- This pin joins a caster fork to a floor robot. It swivels, slides, and shows a switch when the wheel has dropped.
- Heights start at the lower end of the fork's bore, with the wheel up.
- Fork: bore 3.96 mm, 0 to 7.5; the pin must stay fixed in it.
- Robot's plastic boss: bore 4.1 mm, 7.7 to 18.5. The pin turns and slides in it.
- The fork may drop 6 mm and must then hang from the boss's upper end. It is fitted from below.
- A slotted optical switch, slot 5 mm wide, stands from 29 to 35. The pin blocks it with the wheel up and all but leaves it after the drop.
- Load: 24 N at the wheel, 7 mm off the pin's axis. Wet surroundings.
- Needed: 100,000 a year.

The offset wheel bends the stem with 24 × 7 = 168 N mm. At 4 mm diameter that is 27 MPa, low for stainless steel, which I need because the wheel well is wet.

The stem is 35.5 mm long. With the wheel up its tip stands just above the switch; dropped 6 mm, it is down to 29.5 and only half a millimetre remains in the slot.

To hold the fork I use a spring clip, fitted after the stem has passed up through the boss. Its groove begins at 18.5 + 6 = 24.5 mm, so the clip lands on the boss after exactly the allowed drop. The groove is 3.2 mm at its root and 0.65 mm wide. It lies above the boss, out of the bending.

Wire is cut and its ends pointed in a header, then the groove is rolled; the plain lower end is pressed into the fork. Nothing has to be turned.

The model, in build123d:

```python
"""Nose stem."""

import math
from build123d import *

NOSE_DROP = 6
FORK_Z = (25.5, 28, 33)
STEM_BOSS = (33.2, 44)
STEM_D = 4
STEM_TOP = 61
CLIP_Z = STEM_BOSS[1] + NOSE_DROP
CLIP_GROOVE = (3.2, 0.65)


def poly(*corners, on_axis=False):
    """Corners (x, y) or (x, y, radius). on_axis keeps corners at x = 0 there, for a section that is revolved."""
    points = [Vector(c[0], c[1]) for c in corners]
    turn = math.copysign(1, sum(a.cross(b).Z for a, b in zip(points, points[1:] + points[:1])))

    def wire(grow=0):
        runs = []
        for k, corner in enumerate(corners):
            before, after = (points[k] - points[k - 1]).normalized(), (points[(k + 1) % len(points)] - points[k]).normalized()
            out = Vector(before.Y + after.Y, -before.X - after.X) * turn / (1 + before.dot(after))
            at = points[k] + out * grow
            if on_axis and corner[0] == 0:
                at = Vector(0, at.Y)
            if len(corner) == 2:
                runs.append([at])
                continue
            radius = max(corner[2] + grow * turn * math.copysign(1, before.cross(after).Z), 0.2)
            half = math.acos(before.dot(after)) / 2
            reach = radius * math.tan(half)
            runs.append([at - before * reach, at + (after - before).normalized() * radius * (1 / math.cos(half) - 1), at + after * reach])
        edges = []
        for run, following in zip(runs, runs[1:] + runs[:1]):
            if len(run) == 3:
                edges.append(Edge.make_three_point_arc(*run))
            if (following[0] - run[-1]).length > 1e-6:
                edges.append(Edge.make_line(run[-1], following[0]))
        return Wire(edges)

    return wire


def section(*corners):
    return poly(*corners, on_axis=True)


ALONG = Plane.XZ


def revolved(outline, grow=0, at=(0, 0)):
    return Solid.revolve(Face(outline(grow).moved(ALONG.location)), 360, Axis.Z).moved(Pos(*at, 0))


long, groove, r = STEM_TOP - FORK_Z[0], CLIP_Z - FORK_Z[0], STEM_D / 2
root, wide = CLIP_GROOVE[0] / 2, CLIP_GROOVE[1]
with BuildPart() as part:
    # The groove takes a DIN 6799 clip, size 3.2
    add(revolved(section((0, 0), (r - 0.3, 0), (r, 0.3), (r, groove), (root, groove), (root, groove + wide), (r, groove + wide), (r, long - 0.3), (r - 0.3, long), (0, long))))

result = part.part
```
